Design the fixed core of a drone's outrunner motor, which holds the stator and both shaft bearings on one axis. From the mounting plate's top face, z = 0, a stator with a 36 mm bore sits from z = 33 to 53, and two 12 x 28 x 8 bearings start at z = 1.4 and 47.5; the plate has a 32 mm pilot hole and four M4 screws on a 48 mm circle, entering from below. The rotor pulls up with 143 N through the lower bearing and the stator reacts 5.2 N·m. The turning bell's underside is at z = 61.5, and the windings leave a 56 mm circle free below the stator. We need 360 a year.

Everything here is round and must run true, so the carrier is turned from 6061, which also leads the stator's heat down into the plate. Stator seat and upper bearing seat are cut in one chucking; the lower seat follows in jaws bored true to them.

Both bearings sit in 27.98 mm bores, a light press. The 25 mm bore between them leaves a shoulder above the lower bearing, which takes the 143 N directly. The stator rests on a step from 35.95 to 41 mm and is bonded. Over 20 mm of height, 5.2 N·m puts only 0.13 MPa in the glue.

The foot is 60 mm across and 8 mm thick, enough for four tapped M4 holes. A 31.6 mm spigot, 1 mm long, finds the plate's pilot hole. The top ends at z = 55.5, 6 mm under the bell.

The part in CadQuery (millimetres):

```python
"""Stator carrier."""

import cadquery as cq

LEAD_IN = 0.5
PILOT_D = 32
MOTOR_SCREWS = (24, 45, 360, 4)  # radius, first angle, sweep, count
MOTOR_SCREW_D = 4
BEARING_6001 = (12, 17.1, 28, 8)  # bore, inner ring, outside, width
SHAFT_SPACER, CLIP_Z, CLIP_T = (16.5, 12.1, 2.5), -2.2, 1.1  # spacer: outside, bore, length
LOW_BEARING_Z, HIGH_BEARING_Z, STATOR_Z = CLIP_Z + CLIP_T + SHAFT_SPACER[2], 47.5, 33
STATOR_BORE = 36
CARRIER_H, CARRIER_FOOT, CARRIER_BORE, CARRIER_SEAT = HIGH_BEARING_Z + BEARING_6001[3], 8, 25, BEARING_6001[2] - 0.02  # seat N7
CARRIER_OUTSIDE = [
    (35, CARRIER_H),
    (STATOR_BORE - 0.05, CARRIER_H - LEAD_IN),
    (STATOR_BORE - 0.05, STATOR_Z),
    (41, STATOR_Z),
    (41, CARRIER_FOOT),
    (59, CARRIER_FOOT),
    (60, CARRIER_FOOT - LEAD_IN),
    (60, 0),
]
CARRIER_PILOT = [(PILOT_D - 0.4, 0), (PILOT_D - 0.4, -1)]
HIGH_SEAT = [
    (CARRIER_SEAT + 1, CARRIER_H),
    (CARRIER_SEAT, CARRIER_H - LEAD_IN),
    (CARRIER_SEAT, HIGH_BEARING_Z),
    (CARRIER_BORE, HIGH_BEARING_Z),
]
LOW_SEAT = [
    (CARRIER_BORE, LOW_BEARING_Z + BEARING_6001[3]),
    (CARRIER_SEAT, LOW_BEARING_Z + BEARING_6001[3]),
    (CARRIER_SEAT, LEAD_IN - 1),
    (CARRIER_SEAT + 1, -1),
]


def turn(outline):
    """Revolves an outline of (diameter, place), closed along the axis."""
    points = [(0, outline[0][1]), *((d / 2, z) for d, z in outline), (0, outline[-1][1])]
    return cq.Workplane("XZ").polyline(points).close().revolve(360, (0, 0, 0), (0, 1, 0))


# Threads stand at their major diameter
screw_holes = (
    cq.Workplane("XY")
    .polarArray(*MOTOR_SCREWS)
    .circle(MOTOR_SCREW_D / 2)
    .extrude(CARRIER_FOOT)
)

result = (
    turn(CARRIER_OUTSIDE + CARRIER_PILOT)
    .cut(turn(HIGH_SEAT + LOW_SEAT))
    .cut(screw_holes)
)
```
